An oil-filled shock absorber for a model crawler needs its cylinder. The datum is the face on which the lower seal cap tightens; heights are upward.

- Piston: 11.8 mm across, on a 3 mm rod. Piston, clips and rod tip are 5 mm long together. Stroke: 27 mm.
- A rubber bladder hangs 6.5 mm into the top and needs 1.5 mm of room below it.
- Top cap: M16 x 1 internal thread.
- Spring collar: same thread, to be set by hand, with its lower edge down to 14.5 mm.
- Seal cap: M10 x 0.75 internal thread; its floor lies 8 mm below the datum. Two O-rings 3 x 2 and a 6.3 mm guide fill that space round the rod.
- Spring: 17.7 mm inside diameter.
- Load: about 80 N along the axis in a landing on one wheel.
- Mud and water; 16,000 a year.

Everything here is round and threaded, and the bore must be smooth, so the body is turned from 6061-T6 bar and anodised.

The bore is 12 mm. Its length adds up from the brief: 5 + 27 + 1.5 + 6.5 = 40 mm. Below it is a 2 mm floor with a 3.1 mm hole for the rod. Under that, a spigot holds a pocket 6.5 mm wide and 6 mm deep for the seals. The O-rings have 1.75 mm of radial room for their 2 mm cord, a squeeze of 12%.

The M16 x 1 thread runs from the top down to 13 mm above the datum, past the collar's lowest place. It serves cap and collar alike and clears the spring. Below it the body is 14.5 mm across, with 1.25 mm of wall.

The spigot's relief groove has the smallest section, 8.9 mm over 6.5 mm, or 29 mm2. Even the whole 80 N would give under 3 MPa there, so the threads set the walls, not the load.

The model, in CadQuery:

```python
"""Shock body. z runs upward from the centre of the shock's upper eye, 11 mm above the body's top; the datum face lies at z = -53."""

import cadquery as cq

SHOCK_THREAD = 16
SHOCK_BORE = 12
SEAL_THREAD = 10
ROD_D = 3
BODY_TOP, BODY_THREAD_END, BODY_FLOOR, BODY_LOW, SPIGOT_LOW = -11, -40, -51, -53, -59  # z of the top, the thread's lower end, the bore's floor, the datum face and the spigot's end
SEAL_POCKET = 6.5


def turned(outside, bore):
    """Revolves a lathe piece: outside and bore both run along rising z."""
    return cq.Workplane("XZ").polyline([*outside, *reversed(bore)]).close().revolve(360, (0, 0, 0), (0, 1, 0))


SHOCK_R, SEAL_R, ROD_R = SHOCK_THREAD / 2, SEAL_THREAD / 2, ROD_D / 2
BODY_OUT = [(SEAL_R - 0.5, SPIGOT_LOW), (SEAL_R, SPIGOT_LOW + 0.5), (SEAL_R, BODY_LOW - 1.5), (SEAL_R - 0.55, BODY_LOW - 1.5), (SEAL_R - 0.55, BODY_LOW),
            (6.9, BODY_LOW), (7.25, BODY_LOW + 0.35), (7.25, BODY_THREAD_END - 0.75), (SHOCK_R, BODY_THREAD_END), (SHOCK_R, BODY_TOP - 0.7), (SHOCK_R - 0.7, BODY_TOP)]
BODY_BORE = [(SEAL_POCKET / 2, SPIGOT_LOW), (SEAL_POCKET / 2, BODY_LOW), (ROD_R + 0.05, BODY_LOW), (ROD_R + 0.05, BODY_FLOOR), (SHOCK_BORE / 2, BODY_FLOOR), (SHOCK_BORE / 2, BODY_TOP)]

result = turned(BODY_OUT, BODY_BORE)
```
